We need the lid under a small servo. It shuts in the motor, the control board and the cable grip. Measure x from 0.14 inside the cable end of the split outline, depth down from the split with the middle case.

The split outline is 29.3 x 13.3 mm. Six tongues, 0.8 thick, hang 0.8 deep into the lid at x = 3.88, 16.35 and 25.12 on both sides, their outer faces 5.71 from the centreline. The 0.8 thick board spans x 1.9 to 15.8 and 5.6 to each side, its underside 0.8 deep; its two corners at the cable end are cut away round the screws, to a radius of 2.25 about x = 2.2 and 5.1 to each side, and wire loops lie below it. The motor's back is 4.5 deep at x = 20.8, with a bush 4 across and 0.7 long and solder tags 3.6 to each side. It must not work backward.

The cable grip's neck, 4.8 wide and 3.1 high when free, has to be pinched to 2.7 just under the split. Four 1.4 x 22 screws, heads 2.5 x 0.8, stand 25.4 x 9.4 apart and must reach 16.6 above the split without standing out below. There is 10 mm of room under the split. Dry use, -20 to 60 °C, 200,000 a year.

The lid is a shallow tray that leaves a mould in one direction, so it is moulded in PA6-GF30 with 0.9 mm walls and 1.5 degrees of draft on them; the ledges have 0.6 and the screw holes 0.5. The wall's inner face runs just outside the tongues, and the screw columns stand 0.03 mm beyond the four end ones, which then locate the lid both ways.

It is 6.4 mm deep. That puts the screw seats 5.4 mm below the split, so the screws reach their length, and leaves corner recesses 1 mm deep that hide the 0.8 mm heads. The recesses are open at the corners. Pads inside keep material over them.

A ring 6 mm across stands 0.1 mm behind the motor. Its 4.4 mm bore clears the bush, and its outside stays within the solder tags. Four ledges stop 0.15 mm short of the board, so the seam closes before they touch it.

The cable notch is 4.8 mm wide and 2.7 deep, and opens by 3 degrees a side toward the split. The grip therefore drops in and is squeezed by 0.4 mm as the case closes.

The part in CadQuery (millimetres):

```python
"""Bottom cover. Z runs up from its underside: the split is at z = 6.4, and a depth d below it at 6.4 - d."""

from math import radians, tan
import cadquery as cq

LENGTH = 29  # at the upper seam, which is the top of the middle case
WIDTH = 13
CORNER_R = 0.8
LOWER_SEAM = 6.4
UPPER_SEAM = 19.5
DRAFT, BOTTOM_DRAFT, SHUT_DRAFT = 0.6, 1.5, 3
WALL, RIB = 0.9, 0.8
SCREW_INSET, SCREW_RECESS, RECESS_R = 1.8, 1, 1.55
COLUMN_R = 1.65
SCREW_CLEAR = 1.55
FLOOR = 16.9
SCREWS = [(x, side * (WIDTH / 2 - SCREW_INSET)) for x in (SCREW_INSET, LENGTH - SCREW_INSET) for side in (1, -1)]
FINE_CENTRES, COARSE_CENTRES = 6.45, 7.02
OUTPUT_X = 7.3
MIDDLE_X = OUTPUT_X + COARSE_CENTRES
MOTOR_X = MIDDLE_X + FINE_CENTRES  # the motor's axis
MOTOR_LONG = 15
BACKING_D, BACKING_BORE, BACKING_TOP = 6, 4.4, FLOOR - MOTOR_LONG - 0.1  # a ring of the bottom cover stands close behind the motor
BOARD_THICK = 0.8
BOARD_Z = LOWER_SEAM - BOARD_THICK
LEDGE_XS, LEDGE_Y, BOARD_PLAY = (5.8, 12), 5.05, 0.15
RELIEF_NECK_HIGH = 2.7
RELIEF_NECK_WIDE = 4.8
CORNER_REACH = 3
CORNERS = [
    (x + (CORNER_REACH if x > LENGTH / 2 else -CORNER_REACH) / 2, y + (CORNER_REACH if y > 0 else -CORNER_REACH) / 2)
    for x, y in SCREWS
]


def level(z, way=1):
    """A level workplane that faces up (1) or down (-1)."""
    return cq.Workplane(cq.Plane(origin=(0, 0, z), xDir=(1, 0, 0), normal=(0, 0, way)))


def flare(z):
    """How far the case wall at height z stands outside the upper seam; it is widest at the lower seam."""
    return (UPPER_SEAM - max(z, LOWER_SEAM)) * tan(radians(DRAFT)) - max(LOWER_SEAM - z, 0) * tan(radians(BOTTOM_DRAFT))


def corner_blocks(radius):
    """The four case corners, each out to a radius round its screw."""
    size = 2 * radius + CORNER_REACH
    return cq.Sketch().push(CORNERS).rect(size, size).reset().vertices().fillet(radius).reset()


def case_plan(z):
    """The outline of the case at height z."""
    grow = flare(z)
    return (
        cq.Sketch()
        .push([(LENGTH / 2, 0)])
        .rect(LENGTH + 2 * grow, WIDTH + 2 * grow)
        .reset()
        .vertices()
        .fillet(CORNER_R + grow)
        .reset()
    )


def room_plan(z, column_r):
    """The room inside the case wall at height z, less the screw columns."""
    grow = flare(z) - WALL
    size = 2 * column_r + CORNER_REACH
    # Only the columns' inner corners lie between the screws
    between_screws = cq.selectors.BoxSelector(
        (SCREW_INSET, SCREW_INSET - WIDTH / 2, -1),
        (LENGTH - SCREW_INSET, WIDTH / 2 - SCREW_INSET, 1),
    )
    return (
        cq.Sketch()
        .push([(LENGTH / 2, 0)])
        .rect(LENGTH + 2 * grow, WIDTH + 2 * grow)
        .reset()
        .push(CORNERS)
        .rect(size, size, mode="s")
        .reset()
        .vertices(between_screws)
        .fillet(column_r)
        .reset()
    )


cover = level(LOWER_SEAM, -1).placeSketch(case_plan(LOWER_SEAM)).extrude(LOWER_SEAM, taper=BOTTOM_DRAFT)

# Room, with pads over the screw recesses
pad_top = BACKING_TOP
cover = cover.cut(
    level(LOWER_SEAM, -1).placeSketch(room_plan(LOWER_SEAM, COLUMN_R)).extrude(LOWER_SEAM - pad_top, taper=BOTTOM_DRAFT)
)
cover = cover.cut(
    level(pad_top, -1).placeSketch(room_plan(pad_top, RECESS_R + WALL)).extrude(pad_top - WALL, taper=BOTTOM_DRAFT)
)

# Ledges under the board
ledge_inner, ledge_outer = LEDGE_Y - 0.1, WIDTH / 2 - 0.3
ledges = (
    level(WALL)
    .pushPoints([(x, side * (ledge_inner + ledge_outer) / 2) for x in LEDGE_XS for side in (1, -1)])
    .rect(RIB, ledge_outer - ledge_inner)
    .extrude(BOARD_Z - BOARD_PLAY - WALL, taper=DRAFT)
)
cover = cover.union(ledges)

# Ring that backs the motor
backing_bore = (
    level(WALL).center(MOTOR_X, 0).circle(BACKING_BORE / 2).extrude(BACKING_TOP - WALL, taper=-BOTTOM_DRAFT)
)
backing = (
    level(WALL)
    .center(MOTOR_X, 0)
    .circle(BACKING_D / 2)
    .extrude(BACKING_TOP - WALL, taper=BOTTOM_DRAFT)
    .cut(backing_bore)
)
cover = cover.union(backing)

# The notch for the strain relief
half = RELIEF_NECK_WIDE / 2
wider = half + RELIEF_NECK_HIGH * tan(radians(SHUT_DRAFT))
notch = (
    cq.Workplane("YZ", origin=(-1, 0, 0))
    .polyline([
        (-half, LOWER_SEAM - RELIEF_NECK_HIGH),
        (half, LOWER_SEAM - RELIEF_NECK_HIGH),
        (wider, LOWER_SEAM),
        (-wider, LOWER_SEAM),
    ])
    .close()
    .extrude(2 + WALL)
)
cover = cover.cut(notch)

# Open corner recesses and holes for the screws
cover = cover.cut(level(0).placeSketch(corner_blocks(RECESS_R)).extrude(SCREW_RECESS, taper=BOTTOM_DRAFT))
screw_hole = cq.Solid.makeCone(SCREW_CLEAR / 2, SCREW_CLEAR / 2 + 0.05, LOWER_SEAM - SCREW_RECESS)
cover = cover.cut(level(SCREW_RECESS).pushPoints(SCREWS).eachpoint(lambda loc: screw_hole.moved(loc)))

result = cover
```
